A pivot of a robot's arm ends in a fork ear with a 50 mm bore, chamfered to 52 mm at its mouth. In it, flush with the ear's face, lies a ring of shims from 40 to 50 mm, and behind that a sleeve which the tapered bearings push outward, with an estimated 18 kN in the worst overrun. This part keeps the sleeve in, closes the bore against dust, and is held by one countersunk M8 screw in the end of the 40 mm shaft. On the tightest ear it lies in a round milled seat of 68 mm. Cartons pass close by, so nothing should stick out that can catch. Three such pivots have two each, which makes 6,000 a year.

A flat disc covers sleeve, shims and ear at once. At 64 mm across it clears the 68 mm seat by 2 mm all round, and still rests on a ring of the ear's face 4.5 mm wide outside the bore's chamfer.

The thickness comes from the thrust. It pushes at about 22 mm radius, while the screw's head holds at about 7 mm, so across a diameter the disc bends with roughly 90 N m. At 8 mm thick, less the screw's hole, that is some 170 MPa, about half of what C45 yields at.

The countersink takes the screw's head flush and leaves 3.5 mm of straight hole beneath it. The hole of 9 mm gives the screw some play. Both outer edges have 1.5 mm chamfers, so that cartons slide off, and the disc fits either way up until it is countersunk. It is turned from bar and painted.

The part in build123d (millimetres):

```python
"""Retainer."""

import math
from collections import namedtuple
from build123d import *

LEAD_IN = 1
G18, G14 = 9.73, 13.16  # pipe threads G1/8 and G1/4
PITCH = {G18: 0.907, G14: 1.337, 3: 0.5, 4: 0.7, 5: 0.8, 6: 1, 8: 1.25, 10: 1.5, 12: 1.75, 16: 2, 20: 2.5, 24: 3}
CLEAR = {3: 3.4, 4: 4.5, 5: 5.5, 6: 6.6, 8: 9, 10: 11, 12: 13.5, 16: 17.5, 24: 28}
RETAINER_D = 64
RETAINER_T = 8
SIDEWAYS = Rot(90, 0, 0)


def outline(corners):
    """A face inside corners (x, y) or (x, y, radius)."""
    points, arcs = [Vector(c[0], c[1]) for c in corners], []
    for k, (corner, p) in enumerate(zip(corners, points)):
        back, ahead = (points[k - 1] - p).normalized(), (points[(k + 1) % len(points)] - p).normalized()
        if len(corner) > 2 and corner[2]:
            half = math.radians(back.get_angle(ahead)) / 2
            leg, rise = corner[2] / math.tan(half), corner[2] / math.sin(half) - corner[2]
            arcs.append((p + back * leg, p + (back + ahead).normalized() * rise, p + ahead * leg))
        else:
            arcs.append((p,))
    return joined(arcs)


def joined(arcs):
    edges = []
    for arc, after in zip(arcs, arcs[1:] + arcs[:1]):
        edges += [Edge.make_three_point_arc(*arc)] if len(arc) == 3 else []
        edges.append(Edge.make_line(arc[-1], after[0]))
    return Face(Wire(edges))


def turned(profile, at=Pos()):
    """A solid of revolution about z from corners (radius, z) or (radius, z, fillet)."""
    return at * Solid.revolve(SIDEWAYS * outline(profile), 360, Axis.Z)


Holes = namedtuple("Holes", "kind d depth places through head", defaults=(False, None))


def drilled(d, depth, places, head=None, through=True):
    """head: the diameter and depth of a counterbore."""
    return Holes("drill", d, depth, places, through, head)


def pilot_depth(holes):
    return holes.depth + (3 * PITCH[holes.d] if holes.kind == "tap" else 2 * (holes.kind == "ream"))


def cutters(table):
    """What the features of a table take away."""
    out = []
    for h in table.values():
        r = h.d / 2
        side = [(r + LEAD_IN, 0), (r, -LEAD_IN)] if h.kind == "bore" else [(r, 0)]
        if h.head:
            side = [(h.head[0] / 2, 0), (h.head[0] / 2, -h.head[1]), (r, -h.head[1])]
        floor = [(r, -h.depth), (0, -h.depth)]
        if h.kind in ("tap", "ream", "drill") and not h.through:
            core, deep = r - {"tap": PITCH.get(h.d, 0) / 2, "ream": 0.1, "drill": 0}[h.kind], pilot_depth(h)
            floor = [(r, -h.depth), *[(core, -h.depth), (core, -deep)] * (core < r), (0, -deep - core * math.tan(math.radians(20)))]
        tool = turned([(0, 0), *side, *floor])
        out += [p * tool for p in h.places]
    return out


Round = namedtuple("Round", "start outside inside grooves threads holes edge root", defaults=((), (), (), {}, LEAD_IN, 0))


def stepped(start, steps, edge, side=1, root=0):
    """Corners (radius, z) of a stepped outside (side 1) or inside (side -1), with a chamfer on each edge that stands out, and root left in each corner."""
    points, far = [], -side * 1000
    for (before, z0), (d, z1), (after, _) in zip([(far, start), *steps], steps, [*steps[1:], (far, 0)]):
        first, last = (edge * (side * (d - other) > 2 * edge) - root * (side * (d - other) < 0) for other in (before, after))
        points += [(d / 2 - side * first, z0), (d / 2, z0 + abs(first)), (d / 2, z1 - abs(last)), (d / 2 - side * last, z1)]
    return list(dict.fromkeys(points))


def turned_piece(piece, *features):
    inside = stepped(piece.start, piece.inside, piece.edge, -1, piece.root) if piece.inside else [(0, piece.start), (0, piece.outside[-1][1])]
    with BuildPart() as part:
        with BuildSketch(Plane.XZ):
            Polygon(*stepped(piece.start, piece.outside, piece.edge), *inside[::-1], align=None)
            for d, z0, z1 in piece.grooves:
                inner = bool(piece.inside) and d < piece.inside[-1][0] + 8
                with Locations((0 if inner else d / 2, z0)):
                    Rectangle(d / 2, z1 - z0, align=Align.MIN, mode=Mode.SUBTRACT)
        revolve(axis=Axis.Z)
        for cut in (*features, *[cutters(piece.holes)] * bool(piece.holes)):
            add(cut, mode=Mode.SUBTRACT)
    return part.part


RETAINER = Round(0, [(RETAINER_D, RETAINER_T)], holes={"screw hole": drilled(CLEAR[8], RETAINER_T, [Pos(0, 0, RETAINER_T)])}, edge=1.5)


def countersink(d, place):
    return turned([(0, 0), (1.12 * d, 0), (0, -1.12 * d)], place)


result = turned_piece(RETAINER, countersink(8, Pos(0, 0, RETAINER_T)))
```
